- Job: closes the top of a robot hand's servo column and carries the palm.
- Datum: column centre, x to the front, y sideways.
- Front plate, 4 mm: inner face at x = 25. M2.5 x 10 screws come through it at y = 0 and ±13.5; it has 5.3 x 4.3 mm windows at y = ±6.75.
- Back plate, 4 mm: inner face at x = -25, with the same windows at y = ±21. It has no screws here.
- Palm plate: stands on top from x = 0 to 4, with a tab 14 mm wide and 4 mm deep at y = 0. M3 screws enter it from below at y = ±15.
- A 4 mm rib at y = 0 passes down through the roof, anywhere from x = -7 to the back.
- Four push rods pass at x = -18, near y = ±12 and ±30. The roof is slipped over their 8.2 mm link ends.
- Load: palm and payload, about 10 N; the rods' push at stall goes mainly through the rib. Indoors.
- 200 a year.

The load is small and every feature runs straight through, so this is a 4 mm acrylic plate cut by laser.

Acrylic shouldn't be threaded. The three front screws therefore pull on square nuts in T-slots, with 3.5 mm of wall under each nut and rounded corners beside it. Flush 5 mm tabs, two at the front and two at the back, fit the plates' windows and locate the roof. The back needs no screws.

The rod openings are 12 x 9 mm, so an 8.2 mm link end passes through with the rod already assembled. To leave 2.5 mm of wall outside them, the plate widens to 76 mm at the rear and narrows towards the front.

The rib's slot is 4.3 mm wide and open at the back edge; it ends at x = -6.7. The palm's tab has a 14.3 x 4.3 mm window between two 3.4 mm screw holes. Two 6.5 x 3 mm slots lie near the front corners.

The model, in FreeCAD:

```python
"""Column roof."""

import math

import FreeCAD as App
import Part
from FreeCAD import Vector

T = 4  # black sheet, gauged to 0.15 either way: cast acrylic for the frame, acetal for the joints, aluminium for the palm and its brackets
LINK_T = 1.5  # aluminium links and servo brace
M3 = 3
M25 = 2.5
M3_HOLE = 3.4
TAB_PLAY = 0.3
T_SLOTS = {M25: (2.8, 7.5, 5.3, 2.8, 3.5), M3: (3.4, 9.5, 5.8, 2.8, 4)}  # width, depth, nut slot's width and height, wall under the nut
SLOT_RELIEF = 0.4  # rounds the corners beside the nut's ledges
SERVO_H = 34
SLOT_W = 3
COLUMN_W = 58
COLUMN_GAP = 50
EDGE_SCREWS = (-13.5, 0, 13.5)
EDGE_TABS, ROOF_TABS, EDGE_TAB_W = (-6.75, 6.75), (-21, 21), 5  # flush, between the screws and behind the roof
ROOF_HALF, ROD_X, ROD_SLOT = 38, -18, (12, 9)
ROOF_SLOTS, ROOF_SLOT_L = [(17, y) for y in (-24.5, 24.5)], 6.5
ROD_WAYS = (-29.5, -12, 12, 29.5)
BRACE_X = COLUMN_GAP / 2 - SERVO_H - LINK_T  # on the output faces of the four servos
PALM_TAB, PALM_SCREWS = 14, (-15, 15)
RIB_HEEL = BRACE_X - 0.5
RIB_TOE_L = 4


def line(a, b):
    return Part.LineSegment(Vector(*a), Vector(*b)).toShape()


def arc(a, b, c):
    return Part.Arc(Vector(*a), Vector(*b), Vector(*c)).toShape()


def t_slot(thread):
    """Room for a screw and its captive nut, running along +y from a plate's edge."""
    width, depth, nut_w, nut_h, wall = T_SLOTS[thread]
    w, n, top = width / 2, nut_w / 2, wall + nut_h
    r = SLOT_RELIEF
    k = r * math.sqrt(0.5)
    half = [
        line((w, 0), (w, wall)),
        line((w, wall), (n, wall)),
        arc((n, wall), (n + r, wall + r), (n, wall + 2 * r)),
        line((n, wall + 2 * r), (n, top - r)),
        arc((n, top - r), (n - r + k, top - r + k), (n - r, top)),
        line((n - r, top), (w + r, top)),
        arc((w + r, top), (w + r - k, top + r - k), (w, top + r)),
        line((w, top + r), (w, depth - r)),
        arc((w, depth - r), (w - r + k, depth - r + k), (w - r, depth)),
    ]
    other_half = [e.mirror(Vector(0, 0, 0), Vector(1, 0, 0)) for e in reversed(half)]
    end = line((w - r, depth), (r - w, depth))
    mouth = line((-w, 0), (w, 0))
    outline = Part.Wire(half + [end] + other_half + [mouth])
    return Part.Face(outline).extrude(Vector(0, 0, T))


def edge_slots(side, screws):
    """Where the floor or the roof takes the screws of the front (1) or back (-1) plate."""
    turn = App.Rotation(Vector(0, 0, 1), side * 90)
    return [App.Placement(Vector(side * COLUMN_GAP / 2, y, 0), turn) for y in screws]


def round_slot(length, width, x, y):
    """A round-ended slot along y, centred on x, y."""
    r = width / 2
    s = length / 2 - r
    outline = Part.Wire([
        line((x + r, y - s), (x + r, y + s)),
        arc((x + r, y + s), (x, y + s + r), (x - r, y + s)),
        line((x - r, y + s), (x - r, y - s)),
        arc((x - r, y - s), (x, y - s - r), (x + r, y - s)),
    ])
    return Part.Face(outline).extrude(Vector(0, 0, T))


x, y = COLUMN_GAP / 2, COLUMN_W / 2
corners = [(x, -y + 4), (x, y - 4), (x - 7, y + 2), (-10, ROOF_HALF), (-x, ROOF_HALF), (-x, -ROOF_HALF), (-10, -ROOF_HALF), (x - 7, -y - 2)]
outline = Part.makePolygon([Vector(*c) for c in corners + corners[:1]])
plate = Part.Face(outline).extrude(Vector(0, 0, T))
plate = plate.makeFillet(5, [e for e in plate.Edges if e.BoundBox.ZLength > T / 2])

tabs = [Part.makeBox(T, EDGE_TAB_W, T, Vector(-x - T, tab - EDGE_TAB_W / 2, 0)) for tab in ROOF_TABS]
tabs += [Part.makeBox(T, EDGE_TAB_W, T, Vector(x, tab - EDGE_TAB_W / 2, 0)) for tab in EDGE_TABS]
plate = plate.fuse(tabs).removeSplitter()

cuts = [t_slot(M25).transformed(place.toMatrix()) for place in edge_slots(1, EDGE_SCREWS)]
cuts += [round_slot(*ROD_SLOT, ROD_X, way) for way in ROD_WAYS]
rib_w = T + TAB_PLAY
cuts.append(Part.makeBox(x, rib_w, T, Vector(RIB_HEEL + RIB_TOE_L + TAB_PLAY - x, -rib_w / 2, 0)))  # the palm's rib passes here
cuts.append(Part.makeBox(T + TAB_PLAY, PALM_TAB + TAB_PLAY, T, Vector(-TAB_PLAY / 2, -(PALM_TAB + TAB_PLAY) / 2, 0)))
cuts += [round_slot(ROOF_SLOT_L, SLOT_W, *at) for at in ROOF_SLOTS]
cuts += [Part.makeCylinder(M3_HOLE / 2, T, Vector(T / 2, screw, 0)) for screw in PALM_SCREWS]

result = plate.cut(cuts).removeSplitter()
Part.show(result)
```
